We need the sliding piece that carries one end of a conveyor's idler axle and sets the belt's tension. Measure from the axle's centre, and outward from the side plate's face.

It holds a 695 bearing (5 x 13 x 4) against the plate side. It runs in a guide whose channel is 20.5 mm wide up to 2.5 mm from the plate, narrows to 17.5 at 4.5, and stays so to 7. The channel lies 3 to 17.4 mm inboard of the axle. Travel is 1.4 mm in and 6 mm out. An M3 x 30 adjusting screw comes from inboard at axle height, 11.3 mm out, and has to move the piece. An M3 x 16 coupling screw must stand out of the outer end, 14.5 mm below the axle and also 11.3 mm out. The belt pulls 5 N inward. Indoor use, 50 a year.

The piece is a tongue, a bearing head and two screw lugs, which is too much depth for sheet and too few a year for a mould. I print it in PETG, which gives a little round a pressed bearing, with the plate face down. The seat is bored afterwards to 12.94 mm for a light press. Behind it a 9 mm relief keeps the shoulder off the inner ring.

The tongue is 14 mm long, 20 mm wide at the plate and 17 outside, so it has 0.25 mm of play each side and cannot lift away. With the slider 6 mm out, 6.5 mm still sits in the channel. The screw acts 9.3 mm outside the bearing's middle, so 5 N tips the slider with 46 N mm, and the tongue takes that.

Both lugs have pockets open to the outside, where an M3 nut drops in and cannot turn. The head also has a triangular pocket in its outer face.

CAD program (CadQuery, mm):

```python
"""Take-up slider: x toward its outer end, y up, z outward from the side plate's face; the axle's centre is at x = IDLER_X, y = AXLE_Z."""

import cadquery as cq

M3_FREE = 3.3
NUT_FLATS = 5.5
NUT_HIGH = 2.4
NUT_POCKET = NUT_FLATS + 0.3
BEARING_D = 13
BEARING_W = 4
BEARING_RELIEF = 9
BEARING_PRESS = 0.06
IDLER_X = 301
AXLE_Z = 35.5
BLOCK_T, LUG_OUT, LUG_AXIS = 7, 15.5, 11.3
GUIDE_Z = (17, 50)
SLIDER_X, SLIDER_NECK, SLIDER_FLANGE, SLIDER_LUG = (285.5, 299.5, 313), 17, 20, (288, 297.5)
SLIDER_EAR, SLIDER_EAR_Z = (305, 313), 21  # with a screw that stands out
LUG_NUT = 3  # from a lug's end to its nut
LOW = (True, True, False)


def bearing_seat(at, z):
    """A seat for a 695 bearing that opens toward -z, with its lead-in and a relief for the inner ring."""
    seat, mouth, relief = (BEARING_D - BEARING_PRESS) / 2, BEARING_D / 2 + 0.4, BEARING_RELIEF / 2
    bore = (
        cq.Workplane("XZ", origin=(*at, z))
        .polyline([
            (0, 0),
            (mouth, 0),
            (seat, mouth - seat),
            (seat, BEARING_W),
            (relief, BEARING_W),
            (relief, BEARING_W + 1.2),
            (0, BEARING_W + 1.2),
        ])
        .close()
        .revolve(360, (0, 0), (0, 1))
    )
    # two crossed steps let the shoulder print as bridges
    shoulder = cq.Workplane("XY", origin=(*at, z + BEARING_W))
    slot = shoulder.circle(seat).extrude(0.2).intersect(
        shoulder.box(2 * BEARING_D, BEARING_RELIEF, 0.2, centered=LOW)
    )
    square = shoulder.box(BEARING_RELIEF, BEARING_RELIEF, 0.4, centered=LOW)
    return bore.union(slot).union(square)


def screw_lug(x0, x1, y, half, ramp):
    """A lug on a block's outer face with a ramp above it, bored along x, with a pocket for the nut."""
    section = [(-half, BLOCK_T), (half + ramp, BLOCK_T), (half, BLOCK_T + 4), (half, LUG_OUT), (-half, LUG_OUT)]
    lug = cq.Workplane("YZ", origin=(x0, y, 0)).polyline(section).close().extrude(x1 - x0)
    bore = cq.Workplane("YZ", origin=(x0, y, LUG_AXIS)).circle(M3_FREE / 2).extrude(x1 - x0)
    pocket = cq.Workplane("XY", origin=(x0 + LUG_NUT, y - NUT_POCKET / 2, LUG_AXIS - 3.4)).box(
        NUT_HIGH + 0.3, NUT_POCKET, LUG_OUT - LUG_AXIS + 3.4, centered=False
    )
    return lug.cut(bore).cut(pocket)


def slider_section(play):
    neck, flange = SLIDER_NECK / 2 + play, SLIDER_FLANGE / 2 + play
    side = [(flange, 0), (flange, 2.5), (neck, 4.5), (neck, BLOCK_T)]
    return [(AXLE_Z + y, z) for y, z in side] + [(AXLE_Z - y, z) for y, z in side[::-1]]


(x0, x1, x2), (y0, y1) = SLIDER_X, GUIDE_Z
head = (
    cq.Workplane("XY", origin=(x1, y0 - 1, 0))
    .box(x2 - x1, y1 - y0 + 2, BLOCK_T, centered=False)
    .edges(">Z and >Y")
    .chamfer(2)
)
tongue = cq.Workplane("YZ", origin=(x0, 0, 0)).polyline(slider_section(0)).close().extrude(x1 - x0)
arrow = (
    cq.Workplane("XY", origin=(0, 0, 1.6))
    .polyline([(304, 47), (311, 47), (309, 40)])
    .close()
    .extrude(BLOCK_T - 1.6)
)

result = (
    head.union(tongue)
    .cut(arrow)
    .cut(bearing_seat((IDLER_X, AXLE_Z), 0))
    .union(screw_lug(*SLIDER_LUG, AXLE_Z, 5.5, 3))
    .union(screw_lug(*SLIDER_EAR, SLIDER_EAR_Z, 5, 5))
)
```
